Design the link that hangs the elbow of a humanoid robot below the drive that twists its arm. With the centre of that drive's mounting plane as datum, the drive, 74 mm across, hangs 96 mm down and has a 51 mm pilot, six M4 threads on a 62 mm circle and an output face 8 mm up; the elbow's output face looks toward the body, 192 mm down and 46 mm inboard, with a 12 mm spigot, six M3 threads on a 22 mm circle and a 3 mm dowel 11 mm above its axis, and a cover is held from the rear by M3 screws, 20 mm behind the datum, at 48 mm inboard and 64 mm down and at 51 mm inboard and 127 mm down. A clip for the arm's cable is held from outboard by an M4 screw, 132 mm down and in line with the datum front to rear. A blocked hand 527 mm below the datum can push with 138 N in any direction, and left and right arms together take 80 a year.

The forearm needs the space outboard of the elbow's output, so the link runs down the inner side only: a plate on top and one web. It is milled from a 7075 block, the two seat faces first and then the angle from both sides.

The top plate is 7 mm thick and stays 1 mm under the drive's output face. The web is 10 mm thick and starts 43 mm inboard, which leaves 6 mm beside the drive. Below the drive it steps 3 mm inward to meet the elbow's face, where the M3 heads are sunk.

From 54 mm at its root the web narrows to 40 mm, and 50 mm below the datum it is most loaded: 138 N × 477 mm = 66 N m, over 40 × 10² / 6 = 667 mm³, gives 99 MPa. The top plate bends harder: beside the drive it is 54 mm wide, and 138 N × 527 mm = 73 N m over 54 × 7² / 6 = 441 mm³ gives 165 MPa, a third of the yield.

The web is symmetrical front to rear, with cover threads in both edges. Turned round, the same piece fits the other arm.

CAD program (build123d, mm):

```python
"""Upper arm. From the twist module down the inner side to the elbow's output.
The origin is the shoulder, 68 above the centre of the twist module's mounting plane; on the left arm +x points outboard and +y to the rear."""

import math
from functools import cache
from typing import NamedTuple
from build123d import *

HIP_Y = -10
UPPER_ARM = 260
BREAK = 0.5  # lead-in on pilots and seats
CORNER = 6  # inside corners of milled links
PITCH = {2: 0.4, 2.5: 0.45, 3: 0.5, 4: 0.7, 5: 0.8, 6: 1, 8: 1.25, 10: 1.5}
CLEARANCE = {2: 2.4, 2.5: 2.9, 3: 3.4, 4: 4.5, 5: 5.5, 6: 6.6, 8: 9}
HEAD = {2: (3.8, 1.5), 2.5: (4.5, 2), 3: (5.5, 2.5), 4: (7, 3), 5: (8.5, 4), 6: (10, 5), 8: (13, 6)}  # ISO 4762: head diameter, key
DOWEL_SLIP = 0.03


class Bearing(NamedTuple):
    bore: float
    od: float
    width: float
    pitch: float  # circle of the rollers or balls
    grams: tuple = ()


class Motor(NamedTuple):
    od: float
    stack: float
    length: float  # over the end windings
    gap_d: float
    bore: float
    rim: float
    wire: float
    torque: float
    peak: float
    rpm: int
    amps: float
    grams: tuple


class Gearing(NamedTuple):
    ratio: int
    od: float
    width: float
    pitch_d: float  # of the ring's teeth
    shaft: float
    pcd: float  # screws between its output and the hub
    m: float
    count: int
    grams: tuple
    cup: float = 0  # strain wave sets only: depth, boss and bore of the flexspline
    boss: float = 0
    bore: float = 0
    limit: float = 1000  # the driver keeps the output under this
    name: str = ""  # of a second set for the same housings


BEARING_FRONT = 4.5
SPACER = 4
SPACER_SPIGOT = 1.8
BULKHEAD = 6.5
SHIELD = 2.5
SHIELD_PILOT = 3
BOARD_STAND = 3.5
CAP = 15.5
CAP_LID = 2
ROD_SEAT = 8
MAGNET_THICK = 2.5
LEAD_PITCH = 6
SENSOR_ANGLE = 55
STATOR_KEY = 1
SOCKET = (10, 22, 7.5)
PLUG_WAIST = 6


class Module(NamedTuple):
    """One size of joint module. Its mounting face is z = 0, its output points to +z, its socket to +x."""
    name: str
    od: float
    plate: float  # thickness of the link that it is mounted on
    pcd: float
    mount_m: float
    tie_m: float
    tie_length: int
    hub: float
    seal: float
    spigot: float
    out_pcd: float
    out_m: float
    dowel: float
    ring_pin: tuple  # two stand in the gear housing: the first keys the gearing's ring in a radial slot, the second has room and bears only in an overload
    bearing: Bearing
    gear: Gearing
    motor: Motor

    pilot = property(lambda m: m.seal + 4)
    face = property(lambda m: m.plate + 1)  # the output face
    bearing_back = property(lambda m: -BEARING_FRONT - m.bearing.width)
    hub_back = property(lambda m: m.bearing_back + SPACER_SPIGOT + 0.2)
    ring_front = property(lambda m: m.bearing_back - SPACER - m.gear.cup)
    ring_back = property(lambda m: m.ring_front - m.gear.width)
    winding = property(lambda m: (m.motor.length - m.motor.stack) / 2)
    stack_front = property(lambda m: m.ring_back - BULKHEAD - 1 - m.winding)
    stack_back = property(lambda m: m.stack_front - m.motor.stack)
    end = property(lambda m: m.stack_back - m.winding - 1 - SHIELD_PILOT)  # rear face of the motor housing
    rear_bearing = property(lambda m: m.end + 0.7)
    magnets = property(lambda m: m.end - 1 - MAGNET_THICK)
    board = property(lambda m: m.end - SHIELD - BOARD_STAND)
    back = property(lambda m: m.end - SHIELD - CAP)
    board_d = property(lambda m: m.motor.od - 2)
    board_screw = property(lambda m: m.motor.od / 2 - 4)
    socket = property(lambda m: math.sqrt(m.board_d ** 2 - SOCKET[1] ** 2) / 2 - 0.5)
    tie = property(lambda m: Pos(m.socket + PLUG_WAIST, 0, m.back + CAP_LID))
    cap_pcd = property(lambda m: (m.od + m.motor.od) / 2)
    rod_length = property(lambda m: m.hub_back + ROD_SEAT - m.magnets)
    ring_pins = property(lambda m: [polar(m.pcd / 2, a) for a in (105, -105)])
    pin_reach = property(lambda m: (m.ring_pin[1] - m.gear.width) / 2)
    cup_pins = property(lambda m: [polar(m.gear.pcd / 2, s * 540 / m.gear.count) for s in (1, -1)])
    stator_pin = property(lambda m: seat((m.motor.od / 2 - STATOR_KEY, 0, m.stack_front - m.motor.stack / 2), X))
    lead_circle = property(lambda m: m.motor.gap_d / 2 + 3)
    leads = property(lambda m: [(-math.sqrt(m.lead_circle ** 2 - y * y), y) for y in (-LEAD_PITCH, 0, LEAD_PITCH)])
    sensor = property(lambda m: Rot(0, 0, -SENSOR_ANGLE) * Pos(m.lead_circle, 0))
    board_sensor = property(lambda m: Rot(0, 0, SENSOR_ANGLE) * Pos(m.lead_circle, 0))  # the board lies face down
    shield_screws = property(lambda m: ring_of(m.cap_pcd, 2, 90))


HIP = Module("Hip", 102, 10, 90, 5, 4, 50, 60, 68, 26, 48, 5, 5, (4, 32), Bearing(50, 80, 13, 64.3, (157, 113)),
             Gearing(25, 98, 24, 82, 9, 38, 6, 5, (390, 380, 14)), Motor(85, 23, 34, 63, 51, 2.2, 2, 2.4, 6.7, 1600, 10.5, (464, 191)))
ANKLE = Module("Ankle", 84, 10, 74, 4, 3, 40, 50, 58, 20, 40, 5, 5, (3, 28), Bearing(40, 65, 10, 52, (93, 67)),
               Gearing(36, 80, 20, 68, 8, 30, 5, 5, (205, 220, 8)), Motor(70, 10, 20, 51, 40, 2, 1.8, 0.75, 2.1, 3500, 7.2, (193, 72)))
SHOULDER = Module("Shoulder", 74, 7, 62, 4, 3, 50, 40, 47, 18, 30, 4, 3, (3, 16), Bearing(30, 55, 10, 42.1, (71, 49)),
                  Gearing(100, 70, 7.5, 50.8, 9, 24, 4, 8, (130, 56, 84), 21.3, 32, 16, 82), Motor(60, 10, 19, 43, 33, 1.8, 1.6, 0.5, 1.4, 4000, 5.5, (140, 54)))
ELBOW = Module("Elbow", 64, 7, 54, 3, 3, 45, 30, 37, 12, 22, 3, 3, (3, 16), Bearing(25, 41, 8, 32.7, (29, 21)),
               Gearing(80, 60, 6.5, 43.18, 8, 19, 4, 6, (75, 30, 45), 21.4, 27.2, 11, 43), Motor(50, 8, 16, 35, 26, 1.6, 1.4, 0.25, 0.7, 5000, 3.4, (85, 33)))
ARM_TWIST = SHOULDER._replace(gear=SHOULDER.gear._replace(ratio=50, limit=39, name="Arm twist"))
PITCH_FACE = 28  # yaw axis to the face of the hip pitch module
THIGH_WEB = PITCH_FACE + HIP.face
SHANK_FACE = 8
WAIST_BRACKET = (112, 50)  # width, height
CLIP_SCREW = 8
TORSO_DEPTH = 66
ARM_WEB = 10
ARM_ROOT = 27
TWIST_HUB = 60
ELBOW_FACE = 38
NECK_FACE = 1375
NECK_D = 86
NECK_SHELL = (1377, 1438)


class Skin(NamedTuple):
    """A smooth body in two halves. Rows are (z, x0, x1, y0, y1, n): n is 2 for an ellipse, more for a fuller section, or a pair for the two halves."""
    rows: tuple
    pull: str  # the halves part across this axis ...
    part: float  # ... here
    flat: float = 0  # half the length of a straight stretch in the middle of each half
    folds: tuple = ()  # ridges in the cloth: x, z, slant, length, width, height
    step: float = 14  # between sections
    points: int = 25  # on each half section
    armhole: int = 0  # a sleeve's sections fan out from the level to the jacket's armhole on this side


COVERS = {
    "Chest cover": (Skin(((1112, -146, 146, -114, 0, 3.5), (1200, -146, 146, -114, 0, 3.5), (1270, -146, 146, -100, 0, 3.5), (1305, -146, 146, -84, 0, 3.5)), "y", -TORSO_DEPTH), -1, -TORSO_DEPTH,
                    [(x, z) for x in (-134.5, 134.5) for z in (1135, 1265)]),
    "Belly cover": (Skin(((912, -146, 146, -100, 0, 3.5), (1000, -146, 146, -110, 0, 3.5), (1111, -146, 146, -114, 0, 3.5)), "y", -TORSO_DEPTH), -1, -TORSO_DEPTH,
                    [(x, z) for x in (-134.5, 134.5) for z in (930, 1080)]),
    "Upper back cover": (Skin(((1112, -146, 146, 0, 116, 3.5), (1200, -146, 146, 0, 116, 3.5), (1270, -146, 146, 0, 108, 3.5), (1305, -146, 146, 0, 94, 3.5)), "y", TORSO_DEPTH), 1, TORSO_DEPTH,
                         [(x, z) for x in (-134.5, 134.5) for z in (1135, 1265)]),
    "Lower back cover": (Skin(((912, -146, 146, 0, 112, 3.5), (1000, -146, 146, 0, 116, 3.5), (1111, -146, 146, 0, 116, 3.5)), "y", TORSO_DEPTH), 1, TORSO_DEPTH,
                         [(x, z) for x in (-134.5, 134.5) for z in (930, 1080)]),
    "Pelvis cover": (Skin(((800, -120, 120, -92, 0, 3), (830, -146, 146, -100, 0, 3), (890, -146, 146, -98, 0, 3)), "y", -60), -1, HIP_Y - WAIST_BRACKET[0] / 2,
                     [(x, z) for x in (-38, 38) for z in (850, 884)]),
    "thigh cover": (Skin(((-200, -34, 0, -52, 18, 4), (-170, -46, 0, -51, 19, 4), (-130, -50, 0, -50, 20, 4), (-85, -50, 0, -50, 20, 4)), "x", 30), -1, THIGH_WEB, [(4, -100), (-32, -150), (2, -180)]),
    "Shin cover": (Skin(((-312, -36, 36, -41, 0, 2.8), (-282, -38, 38, -48, 0, 3), (-268, -41, 41, -62, 0, 3.8), (-244, -45, 45, -86, 0, 6), (-200, -49, 49, -88, 0, 8), (-155, -53, 53, -88, 0, 8), (-110, -53, 53, -88, 0, 8), (-66, -51, 51, -86, 0, 6)),
                        "y", -30), -1, -SHANK_FACE - ANKLE.plate, [(-36, -73), (36, -73), (-20, -250), (20, -250)]),
    "upper arm cover": (Skin(((-205, -62, 42, 0, 48, 3), (-175, -61, 42, 0, 52, 2.8), (-145, -60, 42, 0, 52, 2.8), (-112, -59, 42, 0, 50, 2.8)), "y", 4), 1, 20, [(-48, -132), (-51, -195)]),
    "Neck shell": (Skin(((NECK_SHELL[0], -NECK_D / 2, NECK_D / 2, -NECK_D / 2, 0, 2), (NECK_SHELL[1], -NECK_D / 2, NECK_D / 2, -NECK_D / 2, 0, 2)), "y", -0.1), -1, -26,
                   [(0, NECK_FACE + 9)]),
}


def polar(r, angle):
    return r * math.cos(math.radians(angle)), r * math.sin(math.radians(angle))


def ring_of(pcd, count=6, start=0):
    return [polar(pcd / 2, start + 360 * k / count) for k in range(count)]


def wrap(plane, *circles):
    """A face pulled tight round circles (u, v, r), taken anticlockwise; r = 0 is a sharp corner, r < 0 an inside one."""
    pairs = list(zip(circles, circles[1:] + circles[:1]))
    normals = [math.atan2(b[1] - a[1], b[0] - a[0]) - math.acos((a[2] - b[2]) / math.dist(a[:2], b[:2])) for a, b in pairs]
    on = lambda c, t: plane.from_local_coords((c[0] + c[2] * math.cos(t), c[1] + c[2] * math.sin(t)))
    edges = []
    for k, (a, b) in enumerate(pairs):
        way = math.copysign(1, a[2])
        sweep = way * (way * (normals[k] - normals[k - 1]) % math.tau)
        if a[2] and 1e-6 < abs(sweep) < math.tau - 1e-6:
            edges.append(Edge.make_three_point_arc(on(a, normals[k - 1]), on(a, normals[k] - sweep / 2), on(a, normals[k])))
        if (on(a, normals[k]) - on(b, normals[k])).length > 1e-6:
            edges.append(Edge.make_line(on(a, normals[k]), on(b, normals[k])))
    return Face(Wire(edges))


def outline(plane, *corners):
    """A face through corners (u, v) or (u, v, radius)."""
    points = [Vector(c[:2]) for c in corners]
    if sum(a.cross(b).Z for a, b in zip(points, points[1:] + points[:1])) < 0:
        return outline(plane, *corners[::-1])
    circles = []
    for k, c in enumerate(corners):
        back, on, r = (points[k - 1] - points[k]).normalized(), (points[(k + 1) % len(points)] - points[k]).normalized(), c[2] if len(c) > 2 else 0
        centre = points[k] + (back + on) * (r / back.cross(on).length) if r else points[k]
        circles.append((centre.X, centre.Y, math.copysign(r, on.cross(back).Z) if r else 0))
    return wrap(plane, *circles)


def pad(plane, u0, u1, v0, v1, r=0):
    return outline(plane, (u0, v0, r), (u1, v0, r), (u1, v1, r), (u0, v1, r))


def at_x(x):
    """Sketch plane across x, with y and z as its axes."""
    return Plane.YZ.offset(x)


def at_y(y):
    """Sketch plane across y, with x and z as its axes."""
    return Plane.XZ.offset(-y)


def at_z(z):
    return Plane.XY.offset(z)


X, Y, Z = Vector(1, 0, 0), Vector(0, 1, 0), Vector(0, 0, 1)


def seat(origin, normal, x_dir=None):
    """A place whose z points along normal."""
    return Plane(origin, x_dir or (Y if abs(Vector(normal).X) > 0.9 else X), normal).location


def chamfered(profile):
    """Corners (r, z) of a turned profile given as (diameter, z) or (diameter, z, chamfer)."""
    points, out = [Vector(p[0] / 2, p[1]) for p in profile], []
    for k, p in enumerate(profile):
        ends = [points[k] + (points[j % len(points)] - points[k]).normalized() * p[2] for j in (k - 1, k + 1)] if len(p) > 2 else [points[k]]
        out += [(round(e.X, 4), round(e.Y, 4)) for e in ends]
    return out


def half_section(*profile):
    return Face(Wire.make_polygon([(r, 0, z) for r, z in chamfered(profile)]))


def drilled(*steps):
    """The room of a hole that goes down from z = 0, in steps (diameter, depth)."""
    tops = [0, *(depth for _, depth in steps)]
    return Solid.revolve(half_section((0, 0), *((d, -z) for (d, depth), top in zip(steps, tops) for z in (top, depth)), (0, -tops[-1])), 360, Axis.Z)


def bored(d, depth, top=0, bottom=0):
    """The room of a fitted bore that goes down from z = 0, with lead-ins at its ends."""
    ends = [(d + 2 * top, 0), (d, -top)] if top else [(d, 0)], [(d, bottom - depth), (d + 2 * bottom, -depth)] if bottom else [(d, -depth)]
    return Solid.revolve(half_section((0, 0), *ends[0], *ends[1], (0, -depth)), 360, Axis.Z)


def thread_depth(m):
    return round(2 * m + 0.3 + 1.5 * PITCH[m], 1)


@cache
def tapped(m, depth=None):
    """The room of a blind tapped hole, with the drill's run-on and point."""
    depth, core = depth or thread_depth(m), 6.8 if m == 8 else m - PITCH[m]
    floor = depth + 2 * PITCH[m]
    return Solid.revolve(half_section((0, 0), (m, 0), (m, -depth), (core, -depth), (core, -floor), (0, -floor - core / 2 / math.tan(math.radians(70)))), 360, Axis.Z)


def sink_of(m):
    return m + 0.2


@cache
def screw_hole(m, depth, sink=0):
    """The room of a clearance hole, counterbored by sink."""
    return drilled(*([(HEAD[m][0] + 0.5, sink)] if sink else []), (CLEARANCE[m], depth))


def holes(tool, place, spots=((0, 0),)):
    """Cuts the room of a hole from the part in hand, at spots on a place."""
    with Locations(*(place * Pos(u, v) for u, v in spots)):
        add(tool, mode=Mode.SUBTRACT)


def mount_holes(m, place):
    """Pilot bore and counterbored holes for a module whose mounting face lies at place."""
    holes(bored(m.pilot, m.plate, bottom=BREAK), place * Pos(0, 0, m.plate))
    holes(screw_hole(m.mount_m, m.plate, sink_of(m.mount_m)), place * Pos(0, 0, m.plate), ring_of(m.pcd, start=30))


def hub_holes(m, place, thick, sunk=False):
    """Pilot bore, screw holes and dowel hole in a plate on the output of a module at place."""
    top = place * Pos(0, 0, m.face + thick)
    holes(bored(m.spigot, thick, bottom=BREAK), top)
    holes(screw_hole(m.out_m, thick, sink_of(m.out_m) * sunk), top, ring_of(m.out_pcd, start=30))
    holes(drilled((m.dowel + DOWEL_SLIP, thick)), top, [(m.out_pcd / 2, 0)])


def post_seats(name):
    """Where a cover's posts stand on its link; z points outward."""
    skin, side, base, spots = COVERS[name]
    pull, across = (X, Y) if skin.pull == "x" else (Y, X)
    return [seat(pull * base + across * u + Z * z, pull * side) for u, z in spots]


CLIPS = {"thigh": (7, [seat((THIGH_WEB, y, z), -X, Y) for y, z in ((-20, -128), (-38, -232))]), "upper arm": (5, [seat((-ELBOW_FACE - ELBOW.face, 2.5 + CLIP_SCREW, -200), X, -Y)])}


def clip_holes(name, tool):
    d, places = CLIPS[name]
    for place in places:
        holes(tool, place, [(d / 2 + CLIP_SCREW, 0)])


TWIST_SEAT = seat((0, 0, -TWIST_HUB - ARM_TWIST.face), Z)
ELBOW_SEAT = seat((-ELBOW_FACE, 0, 0), -X, Z)  # from the elbow

r, top, near, far = ARM_TWIST.od / 2 + 2, -TWIST_HUB - 1, -ARM_TWIST.od / 2 - CORNER, -ELBOW_FACE - ELBOW.face
shelf, low, half = top - ARM_TWIST.plate, -UPPER_ARM - 20, ARM_ROOT
with BuildPart() as arm:
    extrude(outline(at_y(-r), (r, top), (near - ARM_WEB, top), (near - ARM_WEB, -160, 10), (far - ARM_WEB, -174, 10), (far - ARM_WEB, low), (far, low), (far, -178, 10), (near, -164, 10),
                    (near, shelf, CORNER), (r, shelf)), 2 * r, Y)
    extrude(wrap(at_z(low), (0, 0, r), (near + CORNER, half + 10, -10), (-60, half, 0), (-60, -half, 0), (near + CORNER, -half - 10, -10)), 230, Z, mode=Mode.INTERSECT)
    waist = wrap(at_x(-60), (0, -UPPER_ARM, 20), (50, -118, -30), (half, shelf - 2 * CORNER, 0), (-half, shelf - 2 * CORNER, 0), (-50, -118, -30))
    extrude(pad(at_x(-60), -r, r, low - 1, shelf - 2 * CORNER) - waist, 100, X, mode=Mode.SUBTRACT)
    mount_holes(ARM_TWIST, TWIST_SEAT * Rot(0, 0, 90))
    hub_holes(ELBOW, Pos(0, 0, -UPPER_ARM) * ELBOW_SEAT, ARM_WEB, sunk=True)
    clip_holes("upper arm", drilled((4, ARM_WEB)))
    for place in post_seats("upper arm cover"):
        holes(tapped(3), place)
        holes(tapped(3), Pos(0, -40, 0) * place * Rot(180, 0, 0))  # for the other arm's cover

result = arm.part
```
